A linear robot's traverse beam carries a long steel strip that a proximity switch reads to recognise the set-down zone. This part holds the strip's end, just outside the beam. Heights are from the beam's underside, sideways distances from its middle.

- The beam's end plate is painted mild steel, 15 mm thick. Beside the strip it reaches from 37 mm sideways outward, and up to 152 mm.
- The strip is 3 mm thick. Its end is 43 mm long and 66 mm high, begins 2 mm beyond the plate's outer face, and is centred 134.5 mm up. The side to be held lies at 37 mm.
- The strip has four 5.5 mm holes, 26 mm apart lengthwise and 48 mm in height, centred 22.5 mm from the plate. A 6 mm clamp plate with M5 threads lies on its other side.
- A screw head on the end plate begins at 83.5 mm sideways.
- The strip weighs about 0.6 kg and rests in a groove further on; the holder only keeps it in place when the carriage hits a stop.
- 400 a year.

The holder has to give the strip a flat face square to the end plate, and stay put. Load is small, so a plain block is enough: 25 × 45 mm bright flat bar, sawn 66 mm long to match the strip's end. The bar's drawn faces are flat enough to clamp against, so nothing needs milling.

It is S235, like the end plate, because it is welded to it and painted with it. The plate ends at 152 mm and the block runs from 101.5 to 167.5 mm, so 50 mm of its height lies on the plate. With 25 mm of thickness that is a good footprint for a fillet weld, and the block ends at 62 mm sideways, well clear of the screw head at 83.5 mm. The weld runs along the block's outer side, its underside and the plate's top edge. The strip's side is flush with the plate's edge and stays free of weld, or the strip would not lie flat. A 3 mm throat is enough: its legs of 4.2 mm stay clear of the M5 screw heads, which begin 5.25 mm from the plate.

Four 5.5 mm holes go straight through on the strip's pattern. M5 × 35 screws pass 25 mm of block and 3 mm of strip, and fill the 6 mm clamp plate with 1 mm to spare. The threads stay in the clamp plate, so a damaged one never means replacing the welded part.

The part in build123d (millimetres):

```python
"""Holder for the strip's end.

The origin is the middle of the face that the strip lies on: 37 mm sideways from the beam's middle, 134.5 mm above its underside and 22.5 mm beyond the end plate. x points outward, y runs along the beam, z is up.
"""

from build123d import *

X = Vector(1, 0, 0)
SIDES = (-1, 1)
CLEAR = {3: 3.4, 4: 4.5, 5: 5.5, 6: 6.6, 8: 9, 10: 11, 16: 18}
CAM_BLOCK = (25, 45, 66)
CAM_SPOTS = [(i * 13, j * 24) for i in SIDES for j in SIDES]


def facing(way, points):
    """Places on a face whose outward normal is way."""
    return [Plane(p, z_dir=way).location for p in points]


def turned(outline):
    """A solid of revolution about z from (radius, z) corners."""
    return Solid.revolve(Face(Wire.make_polygon([(r, 0, z) for r, z in outline])), 360, Axis.Z)


def sink(outline, way, points):
    with Locations(*facing(way, points)):
        add(turned([(0, 0), *outline, (0, outline[-1][1])] if outline[-1][0] else [(0, 0), *outline]), mode=Mode.SUBTRACT)


def drill(d, depth, way, points, lead_in=0):
    mouth = [(d / 2 + lead_in, 0), (d / 2, -lead_in)] if lead_in else [(d / 2, 0)]
    sink([*mouth, (d / 2, -depth)], way, points)


with BuildPart() as part:
    with BuildSketch(Plane.YZ):
        Rectangle(*CAM_BLOCK[1:])
    extrude(amount=CAM_BLOCK[0])
    drill(CLEAR[5], CAM_BLOCK[0], -X, [(0, y, z) for y, z in CAM_SPOTS])

result = part.part
```
